Three status lamps and an infrared receiver look out of a window robot's underside, through the pane, to the person on the other side. Their holes must be closed against water without dimming them.

Positions are in mm from the body's centre:
- Lamp holes, 4 across, at (52, 0) and (52, ±10.5).
- Receiver hole, 6 across, at (42, 0).
- The underside is flat black ABS, 2 thick, and ends in a rounded edge from x = 59. A recess up to 0.6 deep may be sunk into it.
- Nothing may stand below the underside, where wet cloths turn close by.
- 0 to 40 °C; 50,000 a year.

One clear sheet over all four holes is simpler to seal than four small lenses. I choose self-adhesive polycarbonate film, which passes both the lamps' light and infrared, and cut it on a steel-rule die.

The size follows from the holes plus a border that sticks. Across the row, the lamp holes reach 12.5 mm to each side, and a length of 29 mm leaves 2 mm beyond them. The other way the holes span x = 39 to 54; a width of 19 mm, centred on x = 47, leaves 1.5 mm at the receiver and 2.5 mm at the lamps, and stops short of the rounded edge. Corners of 3 mm radius don't lift as easily as square ones and still clear the holes. At 0.5 mm thick the film lies flush in a recess of the same depth, out of the cloths' way.

The model, in build123d:

```python
"""Lamp window. The origin is the middle of its outer face, which lies at (47, 0) from the body's centre; z points up into the body."""

from build123d import *

FILM = 0.5
LAMP_WINDOW = (19, 29)


def rounded(x0, x1, y0, y1, r=0):
    """A rectangle as a sketch, with corners of radius r."""
    with BuildSketch() as plan:
        with Locations(((x0 + x1) / 2, (y0 + y1) / 2)):
            RectangleRounded(abs(x1 - x0), abs(y1 - y0), r) if r else Rectangle(abs(x1 - x0), abs(y1 - y0))
    return plan.sketch


def lamp_window_outline(grow=0):
    x, y = (size / 2 + grow for size in LAMP_WINDOW)
    return rounded(-x, x, -y, y, 3 + grow)


sketch = lamp_window_outline()
thickness = FILM

with BuildPart() as sheet:
    extrude(sketch, thickness, dir=(0, 0, 1))

result = sheet.part
```
